Design the moving part of a relief valve that opens at 200 bar and passes 40 l/min below 250. All heights are from the seat's edge.

- Seat: a hardened 5 mm edge, with a honed 5 mm bore below it to -32.5. Oil enters through a 4.5 mm cross hole centred at -9.5. The bore below that hole is free for guiding and damping.
- Spring: 12.5 mm outside, 7.5 inside. Its far end rests at 26.4, and it must be 23.4 long when the valve is shut, where it pushes with 390 N.
- Stop: a fixed pin ends at 23.4. Lift should be limited to 0.8 mm.
- Chamber above the seat: 14.5 mm bore, at return pressure.

The jet past the edge tends to pull the valve shut, which raises the pressure. Filtered mineral oil. One per motor, 4,000 a year.

A hard, wear-resistant cone and a true guide matter most, so the poppet is turned from 100Cr6, hardened, and ground on cone and piston in one holding.

The cone opens at 60° to the axis and closes on the 5 mm edge. Behind it, a 12.5 mm collar turns the jet aside to offset its pull. The collar's back is at 3 mm and seats the spring at its 23.4 mm length. A 6.8 mm stem centres the spring and ends at 22.6, so it meets the pin after 0.8 mm.

Below the seat a 2.8 mm neck leaves 13.5 mm² for the flow, more than the 10 mm² or so that opens at the edge at full lift. The piston, 4.97 mm across and 10 long, starts at -12.5, below the cross hole. A flat 0.2 mm deep along it lets oil past slowly, which damps the valve and puts inlet pressure under the piston.

CAD program (CadQuery, mm):

```python
"""Relief poppet. The cone seats at z = 0, and the collar behind it turns the jet aside, which offsets the flow's pull.

The piston guides it in the seat's bore, and damps it by the oil that must pass its flat."""

from math import radians, tan
import cadquery as cq

PAD_Y = 43.4
PLUG_L = 11
PLUG_PIN_L = 4
PLUG_SINK = 4
PLUG_Y = PAD_Y - PLUG_SINK
SPRING_FOOT_Y = PLUG_Y - PLUG_L
STOP_Y = SPRING_FOOT_Y - PLUG_PIN_L
SEAT_Y = 4.5
SEAT_HEAD_H = 5.5
SEAT_BORE = 5
POPPET_D, POPPET_COLLAR_T, POPPET_STEM_D, POPPET_NECK_D, POPPET_ROOT_R = 12.5, 1.5, 6.8, 2.8, 0.3
PISTON_D, PISTON_Z, PISTON_L, PISTON_RAMP, PISTON_FLAT = SEAT_BORE - 0.03, -12.5, 10, 1.1, 0.2
CONE_ANGLE, CONE_FOOT, RELIEF_LIFT = 60, 1.5, 0.8
CONE_TIP = (SEAT_BORE - POPPET_NECK_D) / 2 / tan(radians(CONE_ANGLE))
POPPET_Y = SEAT_Y - SEAT_HEAD_H
POPPET_L = POPPET_Y + STOP_Y - RELIEF_LIFT


def turned(outline):
    """A solid of revolution about Z from (diameter, z) corners."""
    return cq.Workplane("XZ").polyline([(d / 2, z) for d, z in outline]).close().revolve(360, (0, 0), (0, 1))


def cone_d(z):
    return SEAT_BORE + 2 * z * tan(radians(CONE_ANGLE))


back, end = CONE_FOOT + POPPET_COLLAR_T, PISTON_Z - PISTON_L
poppet = turned([(0, end), (PISTON_D - 1, end), (PISTON_D, end + 0.5), (PISTON_D, PISTON_Z), (POPPET_NECK_D, PISTON_Z + PISTON_RAMP),
                 (POPPET_NECK_D, -CONE_TIP), (cone_d(CONE_FOOT), CONE_FOOT), (POPPET_D, CONE_FOOT), (POPPET_D, back),
                 (POPPET_STEM_D, back), (POPPET_STEM_D, POPPET_L - 0.5), (POPPET_STEM_D - 1, POPPET_L), (0, POPPET_L)])
poppet = (
    poppet.edges("%CIRCLE")
    .filter(lambda e: abs(e.radius() - POPPET_STEM_D / 2) < 0.01 and abs(e.Center().z - back) < 0.01)
    .fillet(POPPET_ROOT_R)
)
poppet = (
    poppet.edges("%CIRCLE")
    .filter(lambda e: abs(e.radius() - POPPET_NECK_D / 2) < 0.01)
    .fillet(2 * POPPET_ROOT_R)
)
flat = cq.Workplane("XY", origin=(PISTON_D - PISTON_FLAT, 0, end)).box(
    PISTON_D, PISTON_D, PISTON_L + PISTON_RAMP, centered=(True, True, False)
)

result = poppet.cut(flat)
```
